The fibre insulation on top of an oven chamber needs a skin that holds loose fibres and radiates little heat; 150 a year. Take the centre of the chamber's top, midway between the rear of its front flange and the outside of its back wall, as datum, x toward the back, y across to the right, seen from the front. The boards to be covered reach from x −370 to 455 and to y ±433. Through them come four 14 mm ceramic sleeves with 220 V pins at x ±105 and ±315, y 260; 3 mm pins at (±210, ±200), (0, ±200) and (0, 0); hexagon posts, 8 across flats, at x ±175 and ±245, y 239; and two lifting eyes at (±210, 0), which stand in openings in the boards, 96 long in x and 24 wide, with 9 mm corners. The surface runs at about 70 °C. The skin bears no load, and touches earthed metal.

Bright metal radiates little and stays clean at 70 °C, so I use aluminium 1050. The board carries the skin all over, glued, so 0.1 mm is enough. The sheet measures 825 × 866 and covers the boards to their edges.

Because the foil is earthed, the live sleeves decide the largest holes. They are 36 mm, which keeps the foil 11 mm from each 14 mm sleeve. The other holes only have to pass metal that is earthed anyway, so they stay small and keep the fibres in: 4 mm for the seven pins and 12 mm for the four posts.

For the lifting eyes the foil repeats the boards' openings, 96 × 24 with 9 mm corners. A laser cuts the outline and all the holes in one go, without touching the thin foil.

The part in OpenSCAD (millimetres):

```openscad
// Top foil. x runs toward the back and y to the right, seen from the front.
// z points down: z = 0 is the upper face, and the face at z = FOIL_T lies on the boards.

$fn = 96;

SIDES = [-1, 1];
T = 1.5;  // sheets that carry
ROOM_W = 650;
ROOM_D = 762;
WALL = 3;
BACK_T = 4;
SHELL_W = ROOM_W + 2 * WALL;
BREAK_T = 8;
FLANGE_T = 6;
FLANGE_BACK = T + BREAK_T + FLANGE_T;
LIP_DEEP = 20;
MOUTH_Y = T + BREAK_T - LIP_DEEP;
BACK_Y = MOUTH_Y + ROOM_D + BACK_T;
HOOP_W = 100;
HOOP_H = 55;
SLING_W = 88;
WALL_Y = (FLANGE_BACK + BACK_Y) / 2;
HOOP_PITCH = (BACK_Y - FLANGE_BACK + HOOP_W) / 4;
HOOPS = [for (k = [-1:1]) HOOP_PITCH * k];
WALL_BAYS = [for (k = [0:3]) HOOP_PITCH * (k - 1.5)];  // each is heated
DECK_HEATER = 570;  // length of a strip
LEAD_IN = 25;
PIN_HOLE = 4;
POST_HOLE = 12;
POST_X = 35;
POST_OFF = 21;
BOARD_T = 25;  // one board lies in each bay and two over bays and hoops
BACK_WRAP_T = 30;  // the outer board behind the chamber, whose upper edge the foil covers too
WRAP_T = 2 * BOARD_T;
JACKET = HOOP_H + WRAP_T;
BACK_JACKET = HOOP_H + BACK_WRAP_T;
FOIL_T = 0.1;
FOIL_HOLE = 36;  // the earthed foil keeps well clear of the live sleeves
DECK_PIN_SPAN = 200;

// Where the posts stand, two on each of the chamber's stiffening hoops in these rows.
function posts(heater, rows) =
    [for (x = rows, s = SIDES) [x + s * POST_X, lead(heater) - POST_OFF]];

function lead(heater) = heater / 2 - LEAD_IN;

// Two pins on each outer hoop, three on the middle one.
function pin_grid(rows, span) =
    [for (x = rows, k = [-1:1]) if (k != 0 || x == 0) [x, k * span]];

DECK_PINS = pin_grid(HOOPS, DECK_PIN_SPAN);
DECK_LEADS = [for (x = WALL_BAYS) [x, lead(DECK_HEATER)]];
DECK_POSTS = posts(DECK_HEATER, [HOOPS[0], HOOPS[2]]);
EYE_SLOT = [SLING_W + 8, 24, 9];  // length, width, corner radius
EYES = [[HOOPS[0], 0], [HOOPS[2], 0]];
FOIL_X = [FLANGE_BACK - WALL_Y, BACK_Y + BACK_JACKET - WALL_Y];  // x runs toward the back

module holes(d, spots) {
    for (p = spots) translate(p) circle(d = d);
}

module windows(size, spots) {
    for (p = spots)
        translate(p)
            offset(r = size[2])
                square([size[0] - 2 * size[2], size[1] - 2 * size[2]], center = true);
}

// The bright foil that keeps the boards' fibres and radiant heat in.
module foil(x, y) {
    difference() {
        translate([x[0], -y / 2]) square([x[1] - x[0], y]);
        holes(FOIL_HOLE, DECK_LEADS);
        holes(PIN_HOLE, DECK_PINS);
        holes(POST_HOLE, DECK_POSTS);
        windows(EYE_SLOT, EYES);
    }
}

linear_extrude(height = FOIL_T)
    foil(FOIL_X, SHELL_W + 2 * JACKET);
```
